- End frame of a 230 V vacuum motor: carries the front bearing and the stator, and shuts the wet fan chamber off from live parts.
- Datum: the bearing's impeller-side face, on the shaft axis; heights rise toward the motor.
- Bearing 22 × 7 mm, from 0 to 7. A plate over it takes two 2.9 mm thread-cutting screws at x = ±17.5.
- Stator underside at 23, with 4.5 mm holes at (±34.8, ±13). Those at (34.8, 13) and (−34.8, −13) pass 4.2 mm thread-cutting screws reaching 14.3 mm below it; the others are free. Armature air gap: 0.5 mm.
- Coil ends, at both ends of y and within 25.4 mm of the y axis, hang to 7.5, and a thermal protector on one of them, within 14 mm of that axis, to 4.4, between radii 25 and 35.
- Insulators under the stator, 2.5 mm thick: from y = ±24 to its edges at y = ±38.5, and beyond y = ±11.5 out to radius 32.5.
- Spinning spacer: 24 mm across from −8.8 to −3.2, then 12 mm to 0.
- Sheet fan shell, bore 142.76 mm, rim at 9.5, dented 0.6 mm inward at both ends of x.
- Cleaner: four 10-16 screws at 45°, 117.5 mm circle, 16 mm deep from the motor side.
- Loads: 68 N toward the impellers; 2.4 Nm at starting.
- 300,000 a year.

The part must insulate, stay stiff and hold a bearing true, so I compression mould it in phenolic with one degree of draft. The 3 mm floor is closed except at the shaft; the mounting holes, 18 mm deep, stop 2.5 mm short of its wet side. Round the spacer a skirt and a neck leave 0.35 mm radially, a labyrinth before the bearing.

Moulding alone won't centre a 0.5 mm air gap. Two pegs for the free stator holes are moulded 4.9 mm thick and milled to 4.47 in the same set-up as the bearing seat. Two raised seats with bosses carry the stator outside the coil ends, and the clamp screws cut their threads in those bosses.

The rim is two thin walls joined by 12 ribs, instead of one thick wall that would cure slowly. The shell goes on a spigot below it, and two notches, open upward so that the mould needs no slide, receive its dents. The spigot measures 142.4 mm: at 142.76 mm, the same as the shell's bore, many shells would jam with the scatter of moulding and sheet. With this 0.36 mm of play, the dents still catch by 0.4 mm.

The model, in FreeCAD:

```python
"""Fan end bracket.

Heights here start 47.5 mm below the brief's datum: the bearing's impeller-side face lies at DISH_Z.
"""

from math import radians, tan

import FreeCAD as App
import Part
from FreeCAD import Vector

DRAFT, PIN_DRAFT = 1, 0.6
SHEET = 0.6
PAINT = 0.02
SPIGOT_PLAY = 0.36  # on the diameter, so that every fan shell slides on
SHELL_R = 72
CRIMP_H = 1.5
SPACER_D = 24
SPACER_NECK = 12
DISH_Z, FLOOR, RIM_Z, RIM_TOP, RIM_R = 47.5, 3, 57, 68, 72.7
WELL_R, GROOVE_IN, GROOVE_OUT, GROOVE_Z, RIM_RIBS = 63.7, 66.5, 69.8, 53, 12
NOTCH_W, NOTCH_X = 9, 70.7
MOUNT_CIRCLE, MOUNT_HOLE, MOUNT_DEEP, MOUNT_BOSS = 117.5, 3.8, 18, 7.8  # for 10-16 thread-cutting screws
SEAT_IN, SEAT_OUT, SEAT_Y, SEAT_RIB_Y = 38, 44, 23.5, 21
BEARING_D = 22
BEARING_W = 7
SOCKET_R, RELIEF_D = 14.5, 18.5
HUB_Z, SKIRT_Z, SKIRT_T, LABYRINTH = 45, 40, 2.5, 0.35  # hub and skirt close round the spinning spacer with this gap
RETAINER_X = 17.5
RETAINER_Z = DISH_Z + BEARING_W
SCREW_PILOT = 2.5
CLAMP_PILOT = 3.7
CLAMP_L = 75
STACK_Z = 70.5
STATOR_Y = 38.5
HOLE_X = 34.8
HOLE_Y = 13
PEG_D = 4.47
PEG_H = 4
PEG_TIP = 3.5
BRASS = 0.5
BRUSH_Z = 121.5
BRUSH_W = 9
BRUSH_PLAY = 0.25
GUIDE_TOP = BRUSH_Z + BRUSH_W + BRUSH_PLAY + BRASS


def block(x0, x1, y, z0, z1, draft=DRAFT):
    """A block from x0 to x1 and -y to y at z0, which narrows toward z1."""
    h = abs(z1 - z0)
    d = h * tan(radians(draft))
    wedge = Part.makeWedge(x0, 0, -y, d - y, x0 + d, x1, h, y, y - d, x1 - d)
    angle = 90 if z1 > z0 else -90
    return wedge.rotated(Vector(0, 0, 0), Vector(1, 0, 0), angle).translated(Vector(0, 0, z0))


def boss(r, z0, z1, draft=DRAFT):
    """A round boss of radius r at z0, which narrows toward z1."""
    return turned((0, z0), (r, z0), (r - abs(z1 - z0) * tan(radians(draft)), z1), (0, z1))


def turned(*profile):
    points = [Vector(x, 0, z) for x, z in profile]
    face = Part.Face(Part.makePolygon(points + points[:1]))
    return face.revolve(Vector(0, 0, 0), Vector(0, 0, 1), 360)


def around(part, count, start=0):
    """Copies of a part, spaced evenly about the Z axis."""
    return [
        part.rotated(Vector(0, 0, 0), Vector(0, 0, 1), start + i * 360 / count)
        for i in range(count)
    ]


CLAMPS = [(HOLE_X, HOLE_Y), (-HOLE_X, -HOLE_Y)]
PEGS = [(HOLE_X, -HOLE_Y), (-HOLE_X, HOLE_Y)]


def notch():
    return block(NOTCH_X - 0.2, RIM_R + 3, NOTCH_W / 2, RIM_TOP, RIM_Z - CRIMP_H)


def peg(face, sense, d):
    """Stands on a bracket's face and enters the stack with a tapered tip."""
    tip = face + sense * PEG_H
    return turned((0, face), (d / 2, face), (d / 2, tip - sense * (d - PEG_TIP)), (PEG_TIP / 2, tip), (0, tip))


floor, seat, spigot = DISH_Z + FLOOR, BEARING_D / 2, SHELL_R - SHEET - PAINT - SPIGOT_PLAY / 2
neck, skirt = SPACER_NECK / 2 + LABYRINTH, SPACER_D / 2 + LABYRINTH
bracket = turned(
    (neck, HUB_Z), (neck, DISH_Z - 0.5), (RELIEF_D / 2, DISH_Z - 0.5), (RELIEF_D / 2, DISH_Z), (seat, DISH_Z), (seat, RETAINER_Z),
    (SOCKET_R, RETAINER_Z), (SOCKET_R + 0.3, floor), (WELL_R - 0.4, floor), (WELL_R, RIM_TOP), (GROOVE_IN, RIM_TOP),
    (GROOVE_IN + 0.3, GROOVE_Z), (GROOVE_OUT - 0.5, GROOVE_Z), (GROOVE_OUT, RIM_TOP), (RIM_R - 0.7, RIM_TOP), (RIM_R - 0.2, RIM_TOP - 0.5),
    (RIM_R, RIM_Z), (spigot, RIM_Z), (spigot, RIM_Z - 3), (spigot - 0.2, DISH_Z), (RETAINER_X + 6, DISH_Z), (RETAINER_X + 3, HUB_Z),
    (skirt + SKIRT_T + 0.2, HUB_Z), (skirt + SKIRT_T, SKIRT_Z), (skirt + 0.1, SKIRT_Z), (skirt, HUB_Z),
)
bracket = bracket.fuse(around(block(GROOVE_IN - 1, GROOVE_OUT + 1, 0.9, GROOVE_Z, RIM_TOP, 0.6), RIM_RIBS))

# wall behind the crimp's notch
bracket = bracket.fuse(around(block(NOTCH_X - 2.2, spigot - 0.6, NOTCH_W / 2 + 1.8, GROOVE_Z, RIM_TOP), 2))
bracket = bracket.cut(around(notch(), 2))

# seat for the stack, with its ribs
bracket = bracket.fuse(around(block(SEAT_IN, SEAT_OUT + 0.4, SEAT_Y + 0.4, floor, STACK_Z), 2))
for y in (-SEAT_RIB_Y, SEAT_RIB_Y):
    rib = block(SEAT_OUT - 2, SEAT_OUT + 2.4, 1.4, floor, STACK_Z - 1).translated(Vector(0, y, 0))
    bracket = bracket.fuse(around(rib, 2))
for y in (-HOLE_Y, HOLE_Y):
    bracket = bracket.fuse(around(boss(4.6, floor, STACK_Z).translated(Vector(HOLE_X, y, 0)), 2))
    pocket = boss(1.1, STACK_Z, STACK_Z - 3).translated(Vector(SEAT_OUT - 2.3, 0.6 * y, 0))
    bracket = bracket.cut(around(pocket, 2))

# post beside the stack
post = block(-4.5, 4.5, 1.8, floor, STACK_Z + 1.5).translated(Vector(-25, STATOR_Y + 1.9, 0))
bracket = bracket.fuse(around(post, 2))
bracket = bracket.fuse(around(boss(3.8, floor, RETAINER_Z).translated(Vector(-RETAINER_X, 0, 0)), 2))

mount = boss(MOUNT_BOSS / 2 + 0.3, floor, RIM_TOP).translated(Vector(MOUNT_CIRCLE / 2, 0, 0))
bracket = bracket.fuse(around(mount, 4, 45))
bracket = bracket.fuse(around(block(MOUNT_CIRCLE / 2, WELL_R + 1, 2.2, floor, RIM_TOP - 2), 4, 45))
bracket = bracket.fuse(around(block(SOCKET_R - 1, MOUNT_CIRCLE / 2, 1.2, floor, floor + 2.5), 4, 45))  # floor rib
mount_hole = boss(MOUNT_HOLE / 2 + 0.1, RIM_TOP, RIM_TOP - MOUNT_DEEP, PIN_DRAFT).translated(Vector(MOUNT_CIRCLE / 2, 0, 0))
bracket = bracket.cut(around(mount_hole, 4, 45))

for x, y in PEGS:
    bracket = bracket.fuse(peg(STACK_Z, 1, PEG_D).translated(Vector(x, y, 0)))
for x, y in CLAMPS:
    bracket = bracket.cut(boss(CLAMP_PILOT / 2, STACK_Z, GUIDE_TOP - CLAMP_L - 1.5, PIN_DRAFT).translated(Vector(x, y, 0)))
retainer_hole = boss(SCREW_PILOT / 2, RETAINER_Z, DISH_Z - 0.6, PIN_DRAFT).translated(Vector(RETAINER_X, 0, 0))
bracket = bracket.cut(around(retainer_hole, 2))

result = bracket.removeSplitter()
Part.show(result)
```
